Closes the service opening in a robot's cast wrist. Datum: one end of the opening, u along its middle line, v across.

- Opening: flat, egg-shaped, about 129 long and 108 at its widest, with a 5 mm wall round it.
- Four M4 threads, 9 deep, at u = 28, v = ±35 and u = 97, v = ±33.
- A foam gasket, 2 mm thick, lies between. It seals at 1.4 mm and must not be crushed further.
- Inside, cables loop up to about 37 mm above the opening near u = 40. A cable clamp and an earth lug stand on the rim at u = 60, v = ±43.
- Outside, it carries on the casting's rounded shape, with nothing for a hand or sleeve to catch on.
- Dust, oil mist and the odd knock; no other load. It comes off for service.
- 100 a year.

With a double-curved shape and only 100 a year, a mould would never pay. The cover is sintered from PA12 powder and painted to match the casting.

Its outside carries on the wrist's own surface, so the joint shows only as a thin line. The wall is 3 mm, which leaves the cable loop free under a dome about 45 mm high.

Four Ø11 bosses run out into the wall, so each is held along its side. The M4 heads sink into 7.8 mm bores, where nothing can catch on them, with 4.4 mm of plastic under each, the stop included.

Below the rim, a Ø6.6 stop round each screw stands 1.4 mm proud and passes through the gasket. It meets the casting before the foam is crushed, so the squeeze is 30% as long as the stop itself holds. Round its 4.5 mm hole the stop has only 18 mm² of PA12, which yields at about 45 MPa, or 0.8 kN, and an M4 screw pulls that hard at some 0.7 N·m. So the screws are tightened to 0.4 N·m, which gives about 500 N and 27 MPa, and threadlocker keeps them there. The 2 to 3 N·m usual for M4 in metal would crush the stop, and then the foam.

The model, in CadQuery:

```python
"""Wrist cover, drawn where it sits on the wrist: the origin is where the wrist's two joint axes cross.
The brief's datum lies at (53, 28, 0). From there u runs toward (-50, -50, 0) and v along -Z, and the dome rises toward (0.60, -0.80, 0)."""

import math
import cadquery as cq

CLEAR = {4: 4.5}
COVER_WALL = 3
GASKET_GAP = 1.4
COVER_BOSS_D = 11
COVER_BORE_D = 7.8
COVER_STOP_D = 6.6
COVER_GRIP = 3
WRIST_ROWS = [
    (-47, 75, 47, 75, 47), (-47, 66, 49, 50, 48), (-48, 59, 54, 22, 51), (-50, 54, 57, -7, 55), (-52, 51, 42, -40, 56),
    (-55, 49, 8, -56, 55), (-60, 48, -24, -53, 51), (-68, 47, -55, -49, 48), (-80, 47, -80, -47, 47), (-102, 47, -102, -47, 47)]
WRIST_COVER = dict(a=(53, 28), b=(-50, -50), screws=[(28, 35), (97, 33)])
Z = cq.Vector(0, 0, 1)


def rounds(places, d, z0, z1, at):
    return cq.Workplane(at).workplane(offset=z0).pushPoints(places).circle(d / 2).extrude(z1 - z0)


def spaced(rows):
    """Rows at even steps, on smooth curves that never overshoot the given ones."""
    steps = [(math.dist(a[:2], b[:2]) + math.dist(a[2:4], b[2:4])) / 2 for a, b in zip(rows, rows[1:])]
    rates = [[(v - u) / h for u, v in zip(a, b)] for a, b, h in zip(rows, rows[1:], steps)]
    slopes = [rates[0], *([2 * p * q / (p + q) if p * q > 0 else 0 for p, q in zip(a, b)] for a, b in zip(rates, rates[1:])), rates[-1]]
    out, count = [], 4 * max(round(sum(steps) / 13), 22)
    for i in range(count + 1):
        s, k = i * sum(steps) / count, 0
        while k < len(steps) - 1 and s > steps[k]:
            s, k = s - steps[k], k + 1
        t, h = s / steps[k], steps[k]
        out.append([(1 + 2 * t) * (1 - t) ** 2 * a + t * (1 - t) ** 2 * h * p + t * t * (3 - 2 * t) * b + t * t * (t - 1) * h * q
                    for a, b, p, q in zip(rows[k], rows[k + 1], slopes[k], slopes[k + 1])])
    for _ in range(12):
        out = [out[0], *([(a + 2 * b + c) / 4 for a, b, c in zip(*three)] for three in zip(out, out[1:], out[2:])), out[-1]]
    return out[::4]


def arch(inner, outer, half):
    """The upper half of an oval."""
    mid, across, up = (inner + outer) * 0.5, (inner - outer) * 0.5, Z * half
    points = [mid + across * math.cos(k * math.pi / 8) + up * math.sin(k * math.pi / 8) for k in range(9)]
    bow = cq.Edge.makeSpline(points, tangents=[up * (math.pi / 8), up * (-math.pi / 8)], parameters=list(range(9)), scale=False)
    return cq.Wire.assembleEdges([bow, cq.Edge.makeLine(points[-1], points[0])])


def skin(wall=0):
    """A link's outer body or, with a wall, the room inside it."""
    rows, arches = spaced(WRIST_ROWS), []
    for k, row in enumerate(rows):
        before, after, ends = rows[max(k - 1, 0)], rows[min(k + 1, len(rows) - 1)], []
        for i, j in ((0, 2), (2, 0)):
            across = (cq.Vector(*row[j:j + 2]) - cq.Vector(*row[i:i + 2])).normalized()
            normal = (cq.Vector(*after[i:i + 2]) - cq.Vector(*before[i:i + 2])).cross(Z).normalized()
            ends.append(cq.Vector(*row[i:i + 2]) + across * (wall / abs(across.dot(normal))))
        arches.append(arch(*ends, row[4] - wall))
    upper = cq.Workplane(obj=cq.Solid.makeLoft(arches))
    return upper.union(upper.mirror("XY"))


def cover_plane(cover):
    along = (cq.Vector(*cover["b"]) - cq.Vector(*cover["a"])).normalized()
    return cq.Plane(origin=(*cover["a"], 0), xDir=along, normal=Z.cross(along))


def cover_screws(cover):
    return [(u, side * v) for u, v in cover["screws"] for side in ((1, -1) if v else (1,))]


def beyond(cover, low, high=200):
    """All that lies between two heights over a cover's parting."""
    return (cq.Workplane(cover_plane(cover)).transformed(offset=(-30, 0, low))
            .box(math.dist(cover["a"], cover["b"]) + 60, 240, high - low, centered=(False, True, False)))


def screw_bosses(room, cover, spots, low, high):
    """Takes the bosses out of a hollow; each runs out into the wall."""
    end = COVER_BOSS_D / 2
    for u, v in spots:
        turn = math.degrees(math.atan2(2 * v, u - math.dist(cover["a"], cover["b"]) / 2))
        boss = (cq.Workplane(cover_plane(cover)).transformed(rotate=(0, 0, turn), offset=(u, v, low))
                .moveTo(0, end).threePointArc((-end, 0), (0, -end))
                .lineTo(25, -end).lineTo(25, end).close().extrude(high - low))
        room = room.cut(boss)
    return room


def cover_shell(cover):
    at, screws = cover_plane(cover), cover_screws(cover)
    room = skin(COVER_WALL).intersect(beyond(cover, -2, 190))
    room = screw_bosses(room, cover, screws, -3, 80)
    return (
        skin().intersect(beyond(cover, GASKET_GAP))
        .cut(max(room.solids().vals(), key=lambda s: s.Volume()))
        .union(rounds(screws, COVER_STOP_D, 0, GASKET_GAP + 1, at))  # the screws clamp through these, lightly and with threadlocker
        .cut(rounds(screws, CLEAR[4], 0, 80, at))
        .cut(rounds(screws, COVER_BORE_D, GASKET_GAP + COVER_GRIP, 80, at))
    )


result = cover_shell(WRIST_COVER)
```
